The cover of a plate shaker (3,000 a year) keeps a 20 ml spill and 70% ethanol wipes off a drive reaching z 100.1. From the bench (z) and the standoffs' centre (x, y), in mm, it closes a 260 × 383 tub, front at y −230, along a seam rising at 28° from z 52 at y −215 to z 89, over a 2.5 lip, on pillars screwed from below at x ±115.5, y −192 (z 70.9), −60 and 128 (z 93). It carries a 228 × 282 × 1.5 deck plate, flush at z 108, screwed at (±70, ±97), and a 222 × 66 bezel, tilted 28°, at y −193, z 85.5, tapering 32° a side, with bosses ending 12.3 deep at (±99, ±14) and a 184 × 44 board, with a bead of silicone round both plate and bezel; 8.1 wide standoffs pass at (±80, ±75) on a 2.5 circle, under a tray at z 122.

Liquid decides this shape. The housing is shut under the deck plate except for four collars round the standoffs, which rise 9 mm above the deck and end 5 mm under the tray. A standoff sweeps 8.1 + 2.5 = 10.6 mm inside a 14 mm bore, so 1.7 mm stays free all round. The deck plate's screws go into blind bosses, and at the seam the skirt hangs outside the tub's lip, so runoff stays outside. The bezel's seat is open below for the board, so there the silicone must seal the 0.2 mm gap round the bezel.

I injection-mould it in ABS, because one shot forms the collars, bosses and seats. Walls are 2.5 mm; under the deck plate's recess the inner face steps down as well, which keeps the thickness even and still clears the drive by 3.9 mm.

The tool opens vertically while the panel slopes at 28°. Walls square to the panel would lock the rear of the bezel's seat in the tool. Flanks of 32°, matching the bezel, leave 4° of draft there.

The part in CadQuery (millimetres):

```python
"""Upper housing."""

import math
import cadquery as cq


def tan(degrees):
    return math.tan(math.radians(degrees))


def pair(x, y):
    return [(-x, y), (x, y)]


def four(x, y):
    return pair(x, -y) + pair(x, y)


HALF, FRONT, BACK, CORNER, WALL = 130, -230, 153, 13, 2.5
SLOPE = 28
SEAM_LOW, SEAM_HIGH, SEAM_FLAT = 52, 89, 15
SEAM_KNEE = FRONT + SEAM_FLAT
SEAM_RUN = (SEAM_HIGH - SEAM_LOW) / tan(SLOPE)
SEAM_LAND = 0.5  # each half's draft runs on this far past the seam
LIP_IN, LIP_H, LIP_PLAY = 1.4, 2.5, 0.2
DECK_Z, PANEL_KNEE, SKIRT_LEAN = 108, -150.5, 1.5
NOSE_Z, NOSE_BEVEL, BEVEL_DROP, BLEND = 63.5, 50, 3.5, 2
CASE_X, CASE_YS, CASE_BOSS = 115.5, (-192, -60, 128), 15  # six case screws
CASE_SCREWS = [(x, y, min(DECK_Z, DECK_Z + (y - PANEL_KNEE) * tan(SLOPE)) - CASE_BOSS) for row in CASE_YS for x, y in pair(CASE_X, row)]
BOSS_D = 7
CASE_PILOT = 2.8
SMALL_BOSS_D, SMALL_PILOT, SMALL_HOLE = 6, 2.3, 3.3  # for 2.9 tapping screws
DECK, DECK_R, DECK_T, DECK_PLAY = (228, 282), 10, 1.5, 0.6
DECK_SCREWS, DECK_BOSS, DECK_PILOT = four(70, 97), 10.5, 9  # blind, so that the housing is shut under the deck plate
DAM_D = 18
DAM_BORE = 14
DAM_H = 9
DECK_STUD_AT, STUD_D = (0, 0), 5  # the sprue's foot, cut off as high as the collars, stands in a hole of the deck plate
PANEL_DOWN = 48
PANEL_SIN, PANEL_COS = math.sin(math.radians(SLOPE)), math.cos(math.radians(SLOPE))
PANEL = cq.Plane((0, PANEL_KNEE - PANEL_DOWN * PANEL_COS, DECK_Z - PANEL_DOWN * PANEL_SIN), (1, 0, 0), (0, -PANEL_SIN, PANEL_COS))
BEZEL = (222, 66)
BEZEL_R = 7
BEZEL_SUNK = 3
BEZEL_FLANK, BEZEL_PLAY, BEZEL_SCREWS = 32, 0.2, four(99, 14)
DOME_H = 0.4
KEY_H = 9.5
KEY_GAP = 0.2
BOARD = (184, 44)
BOARD_DEPTH = BEZEL_SUNK - DOME_H + KEY_GAP + KEY_H
TRAY_SCREWS = four(80, 75)


def rounded(width, height, r):
    return cq.Sketch().rect(width, height).vertices().fillet(r)


def level(z):
    return cq.Workplane("XY", origin=(0, 0, z))


def outline(inset, low, high):
    """The edges of the housing's plan, which steps from height low at the nose to high behind it. inset: of the sides, of the corner radius."""
    x, y0, y1, r = HALF - inset[0], FRONT + inset[0], BACK - inset[0], CORNER - inset[1]
    bulge = r * (1 - math.sqrt(0.5))
    line, arc = cq.Edge.makeLine, cq.Edge.makeThreePointArc

    def at(*point):
        return cq.Vector(*point)

    curves = [line(at(r - x, y0, low), at(x - r, y0, low)), line(at(r - x, y1, high), at(x - r, y1, high))]
    for s in (-1, 1):
        side = [at(s * x, y0 + r, low), at(s * x, y0 + r + SEAM_FLAT - CORNER, low), at(s * x, SEAM_KNEE + SEAM_RUN, high), at(s * x, y1 - r, high)]
        curves += [arc(at(s * (x - r), y0, low), at(s * (x - bulge), y0 + bulge, low), side[0]), *[line(a, b) for a, b in zip(side, side[1:])],
                   arc(side[-1], at(s * (x - bulge), y1 - bulge, high), at(s * (x - r), y1, high))]
    return curves


def walled(*plans):
    """A solid with straight walls from each outline to the next."""
    walls = [cq.Face.makeRuledSurface(a, b) for lower, upper in zip(plans, plans[1:]) for a, b in zip(lower, upper)]
    ends = [cq.Face.makeFromWires(cq.Wire.assembleEdges(plan)) for plan in (plans[0], plans[-1])]
    return cq.Solid.makeSolid(cq.Shell.makeShell(walls + ends))


def under_seam(lift=0.0):
    return (
        cq.Workplane("YZ")
        .polyline([(-300, -50), (300, -50), (300, SEAM_HIGH + lift), (SEAM_KNEE + SEAM_RUN, SEAM_HIGH + lift), (SEAM_KNEE, SEAM_LOW + lift), (-300, SEAM_LOW + lift)])
        .close()
        .extrude(200, both=True)
    )


def pilot(d, depth, mouth, direction=(0, 0, 1)):
    """A cored hole for a tapping screw, from its mouth along the direction."""
    return cq.Solid.makeCone(d / 2 + 0.05, d / 2 + 0.05 - depth * tan(0.55), depth, cq.Vector(*mouth), cq.Vector(*direction))


def lip_band(inset, low, high):
    return (
        cq.Workplane("XY", origin=(0, (FRONT + BACK) / 2, 0))
        .placeSketch(rounded(2 * (HALF - inset), BACK - FRONT - 2 * inset, CORNER - inset))
        .extrude(DECK_Z)
        .intersect(under_seam(high))
        .cut(under_seam(low))
    )


def crease(faces, edge):
    """The angle at which two faces meet."""
    middle = edge.positionAt(0.5)
    a, b = [face.normalAt(middle) for face in faces if any(edge.isSame(e) for e in face.Edges())]
    return math.degrees(a.getAngle(b))


def top_body(wall):
    """The upper housing, solid: skirt, bevelled deck and bevelled slope; with a wall, the room inside it."""
    nose_y, rise = FRONT + CORNER, tan(NOSE_BEVEL)
    reach = CORNER + 2 - wall / math.sin(math.radians(NOSE_BEVEL))
    low, high, side = NOSE_Z - 2 * rise, NOSE_Z + 8.5 * rise, HALF - CORNER

    half = [(side + reach, -300), (side + reach, low), (side + reach - 10.5, high)]
    section = cq.Workplane("XZ", origin=(0, nose_y, 0)).polyline(half + [(-x, z) for x, z in reversed(half)]).close().val()
    slope = cq.Solid.extrudeLinear(cq.Face.makeFromWires(section), PANEL.yDir * 450)

    nose = [(0, -300), (reach, -300), (reach, low), (reach - 10.5, high), (0, high)]
    corner = cq.Workplane("XZ", origin=(side, nose_y, 0)).polyline(nose).close().revolve(90, (0, 0, 0), (0, -1, 0))
    front = cq.Workplane("YZ", origin=(-side, nose_y, 0)).polyline([(-x, z) for x, z in nose]).close().extrude(2 * side)
    above = cq.Workplane(PANEL).workplane(offset=-wall).rect(1000, 1000).extrude(400)
    roof = cq.Workplane(obj=slope).union(corner).union(corner.mirror("YZ")).union(front).cut(above)

    deck = (
        cq.Workplane("XY")
        .placeSketch(*[
            rounded(2 * x, 450, r).moved(cq.Location(cq.Vector(0, y - 225, z)))
            for x, y, r, z in ((HALF + 1, BACK + 1, CORNER + 1, 0), (HALF + 1, BACK + 1, CORNER + 1, DECK_Z - BEVEL_DROP - wall), (DECK[0] / 2 + 1.5, DECK[1] / 2 + 1.5, DECK_R + 1.5, DECK_Z - wall))
        ])
        .loft(ruled=True)
    )

    skirt = walled(outline((wall + 1, wall + 1), SEAM_LOW - 10, SEAM_LOW - 10), outline((wall, wall), SEAM_LOW - SEAM_LAND, SEAM_HIGH - SEAM_LAND),
                   outline((wall + SKIRT_LEAN, wall + SKIRT_LEAN), DECK_Z + 10, DECK_Z + 10))
    body = cq.Workplane(obj=skirt).intersect(roof).intersect(deck)
    if not wall:
        faces = body.faces().vals()
        body = body.edges().filter(lambda e: e.positionAt(0.5).z > SEAM_LOW and crease(faces, e) > 8).fillet(BLEND)
    return body


def dish(grow, top, bottom):
    """The bezel's tapered outline between two depths, in the panel's plane."""
    return (
        cq.Workplane(PANEL)
        .placeSketch(*[
            rounded(*[size + 2 * (grow - depth * tan(BEZEL_FLANK)) for size in BEZEL], BEZEL_R + grow - 0.4 * depth).moved(cq.Location(cq.Vector(0, 0, -depth)))
            for depth in (top, bottom)
        ])
        .loft(ruled=True)
    )


def dams():
    """The four collars and the sprue's foot."""
    return (
        level(DECK_Z - DECK_T)
        .pushPoints(TRAY_SCREWS)
        .circle(DAM_D / 2)
        .pushPoints([DECK_STUD_AT])
        .circle(STUD_D / 2)
        .extrude(DECK_T + DAM_H, taper=1)
    )


def top_recesses():
    """The seats of deck plate and bezel, with their openings and screw holes."""
    cuts = (
        level(DECK_Z - DECK_T)
        .placeSketch(rounded(DECK[0] + 2 * DECK_PLAY, DECK[1] + 2 * DECK_PLAY, DECK_R + DECK_PLAY))
        .extrude(DECK_T + 1, taper=-1)
        .cut(dams())
    )
    cuts = cuts.union(level(DECK_Z - DECK_T - WALL).pushPoints(TRAY_SCREWS).circle(DAM_BORE / 2).extrude(WALL + DECK_T + DAM_H, taper=-1))
    for x, y in DECK_SCREWS:
        cuts = cuts.union(cq.Workplane(obj=pilot(SMALL_PILOT, DECK_PILOT, (x, y, DECK_Z - DECK_T), (0, 0, -1))))
    cuts = cuts.union(dish(BEZEL_PLAY, -1, BOARD_DEPTH))

    under = cq.Plane(PANEL.toWorldCoords((0, -0.8, -BOARD_DEPTH - WALL - 0.5)), PANEL.xDir, PANEL.zDir)
    opening = (
        cq.Workplane(under)
        .placeSketch(*[
            rounded(BOARD[0] + 3 + grow, BOARD[1] + 3.5 + grow, 2).moved(cq.Location(cq.Vector(0, up * PANEL_SIN, up * PANEL_COS)))
            for up, grow in ((0, 0), (4, 0.4))
        ])
        .loft(ruled=True)
    )
    cuts = cuts.union(opening)
    for x, y in BEZEL_SCREWS:
        start = PANEL.toWorldCoords((x, y, -BOARD_DEPTH - WALL / 2)) - cq.Vector(0, 0, 3)
        cuts = cuts.union(cq.Workplane("XY", origin=start.toTuple()).slot2D(SMALL_HOLE + 1, SMALL_HOLE - 0.1, 90).extrude(6, taper=-1))
    return cuts


inside = dish(BEZEL_PLAY + 3, 1, BOARD_DEPTH + WALL)
for screw in CASE_SCREWS:
    inside = inside.union(cq.Workplane("XY", origin=screw).circle(BOSS_D / 2).extrude(CASE_BOSS, taper=-1))
inside = (
    inside
    .union(level(DECK_Z - DECK_T - WALL).placeSketch(rounded(*DECK, DECK_R)).extrude(WALL, taper=-45))
    .union(level(DECK_Z - DECK_T - DECK_BOSS).pushPoints(DECK_SCREWS).circle(SMALL_BOSS_D / 2).extrude(DECK_BOSS, taper=-1))
    .intersect(top_body(WALL / 2))
)

top = (
    top_body(0)
    .cut(top_body(WALL))
    .cut(under_seam())
    .cut(lip_band(LIP_IN - LIP_PLAY, -1, LIP_H + LIP_PLAY))
    .union(inside)
    .union(dams())
    .cut(top_recesses())
)
for screw in CASE_SCREWS:
    top = top.cut(cq.Workplane(obj=pilot(CASE_PILOT, CASE_BOSS - 3, screw)))

result = top
```
